- Male half of a standard alignment coupling, screwed into an aluminium housing. One sits on a prosthetic knee, one on the ankle.
- Datum: the plane of the pyramid's neck. Above it the standard asks for 11 mm of height, 16.5 mm across the top and 14° flanks, within a 19 mm round.
- The mating receiver has a 25.5 mm bore and rests on the housing's dome at about 14 mm radius. The dome belongs to a ball of 20 mm radius that meets the datum at the 19 mm round; on it the receiver tilts up to 7° any way. Its M8 screws press on the flanks 6.5 mm up.
- The housing's seat lies 2.5 mm below the datum, tapped M12 x 1 for 8.9 mm; the hole is 10.5 mm deep. A rubber seal 1 mm thick lies on its floor.
- At the ankle the part also houses a small sprung piston, which needs a smooth 6 mm cylinder reaching 20.5 mm up from that floor.
- Worst loads: 170 N m bending, 35 N m twist.
- The flanks must end up square to the leg.
- 1,000 a year.

Bending of 170 N m over a 14 mm radius pulls the stud with 12 kN. Tightened to 40 N m, the M12 thread has about 18 kN of preload, so the collar stays seated.

I turn the part in 420 stainless, mill the flanks and harden it to 45 HRC against the screws' tips. A 2.4 mm fillet at the foot of each flank eases the neck and ends below the screws.

The collar is 25 mm across and clears the bore of a receiver that stands straight. Its top carries on the housing's dome, so a tilted receiver slides over it. The collar's underside is ground to suit each housing until the flanks stand square at full torque. That takes off up to 0.25 mm, a quarter turn of the thread, and the part sinks by as much.

Friction alone shouldn't carry the twist. Four 2.6 mm holes through the collar, at 9.6 mm radius, guide the drill for 2.5 mm dowels at assembly: 35 N m is 190 MPa of shear in them. At that radius the drill just passes the pyramid's top.

The stud is 9.7 mm long and squeezes the seal to 0.8 mm. The 6 mm bore stops 3.25 mm under the top, and a cone at its mouth leads the piston's seal in.

With its stud left at full length, a part that sinks 0.25 mm would crush the seal to 0.55 mm. So the stud's end is ground back by as much as the collar, which keeps the seal at 0.8 mm. That grinding also shortens the bore, so I make it 19.95 mm deep before hardening. Its cylinder then ends 20.5 to 20.75 mm above the floor; a 19.7 mm bore could end at 20.25 mm, 0.25 mm short of the piston's need.

The part in build123d (millimetres):

```python
"""Pyramid."""

import math
from build123d import *

def sin(angle):
    return math.sin(math.radians(angle))


def cos(angle):
    return math.cos(math.radians(angle))


def tan(angle):
    return math.tan(math.radians(angle))


def polar(radius, angle):
    return radius * cos(angle), radius * sin(angle)


HARD_PLAY = 0.1
LEAD = 0.4  # lead-in chamfers
PYRAMID_TOP, PYRAMID_H, PYRAMID_D, FLANK = 16.5, 11, 19, 14
DOME_R = 20
DOME_DROP = math.sqrt(DOME_R**2 - (PYRAMID_D / 2) ** 2)
PYRAMID_NECK = PYRAMID_TOP - 2 * PYRAMID_H * tan(FLANK)
NECK_FILLET = 2.4  # at the foot of each flank, under the set screws' tips
COLLAR_H = 2.5
STUD_D = 12
STUD_RELIEF = 1.5
STUD_THREAD = 7.7
STUD_L = 9.7  # at fitting its end is ground back by as much as the collar
STUD_TIP = 10.7
STUD_BORE = (6, 19.95)  # diameter and depth, with 0.25 for the grinding of the stud's end
STUD_MOUTH = 8
STUD_DOWEL = (2.5, 6)
STUD_DOWEL_R = 9.6
QUARTERS = (0, 90, 180, 270)
STUD_DOWELS = [polar(STUD_DOWEL_R, angle) for angle in QUARTERS]
SEAL_LEAD = (0.5, 30)


def outline(corners, plane=Plane.XZ):
    """A sketch through corners (a, b), or (a, b, radius) where they are rounded."""
    with BuildSketch(plane) as sketch:
        Polygon(*[c[:2] for c in corners], align=None)
        for c in corners:
            if len(c) > 2:
                fillet(sketch.vertices().sort_by_distance((*c[:2], 0))[0], c[2])
    return sketch.sketch


def lathe_section(*points):
    """Half a turned section through points (r, z); three numbers (r, z, radius) reach that point by an arc."""
    with BuildSketch(Plane.XZ) as sketch:
        with BuildLine():
            for a, b in zip(points, points[1:] + points[:1]):
                RadiusArc(a[:2], b[:2], b[2]) if len(b) > 2 else Line(a[:2], b)
        make_face()
    return sketch.sketch


def dome_radius(depth):
    """The dome's radius at that depth under the pyramid's neck."""
    return math.sqrt(DOME_R**2 - (DOME_DROP - depth) ** 2)


def pyramid_flats(neck):
    """The four flanks' cuts for a pyramid whose neck lies at that height."""
    with BuildPart() as cuts:
        flank = outline([(PYRAMID_NECK / 2, neck, NECK_FILLET), (PYRAMID_D, neck), (PYRAMID_D, neck + PYRAMID_H), (PYRAMID_TOP / 2, neck + PYRAMID_H)])
        with PolarLocations(0, len(QUARTERS)):
            add(Solid.extrude(flank.face().moved(Pos(0, -PYRAMID_D, 0)), (0, 2 * PYRAMID_D, 0)))
    return cuts.part


def pyramid_stump(neck):
    """Going up and inward: the round from which the pyramid's flanks are cut."""
    r, top = PYRAMID_D / 2, neck + PYRAMID_H
    return (r, top - LEAD), (r - LEAD, top)


def pyramid_section(skin=0):
    """skin is extra thickness under the collar; the part is drawn with none."""
    r, tip, end, bore, mouth = STUD_D / 2, STUD_TIP / 2, -COLLAR_H - STUD_L, STUD_BORE[0] / 2, STUD_MOUTH / 2
    start, edge, shoulder = -COLLAR_H - STUD_THREAD, COLLAR_H - 0.5, -COLLAR_H - skin
    return ((0, end + STUD_BORE[1]), (bore, end + STUD_BORE[1]), (bore, end + (mouth - bore) / tan(SEAL_LEAD[1])), (mouth, end), (tip, end), (tip, start), (r, start + r - tip),
            (r, -COLLAR_H - STUD_RELIEF), (tip, -COLLAR_H - STUD_RELIEF), (tip, shoulder), (dome_radius(edge), shoulder), (dome_radius(edge), -edge), (PYRAMID_D / 2, 0, -DOME_R),
            *pyramid_stump(0), (0, PYRAMID_H))


with BuildPart() as part:
    revolve(lathe_section(*pyramid_section()), Axis.Z)
    add(pyramid_flats(0), mode=Mode.SUBTRACT)
    with Locations(*STUD_DOWELS):
        Hole((STUD_DOWEL[0] + HARD_PLAY) / 2)

result = part.part
```
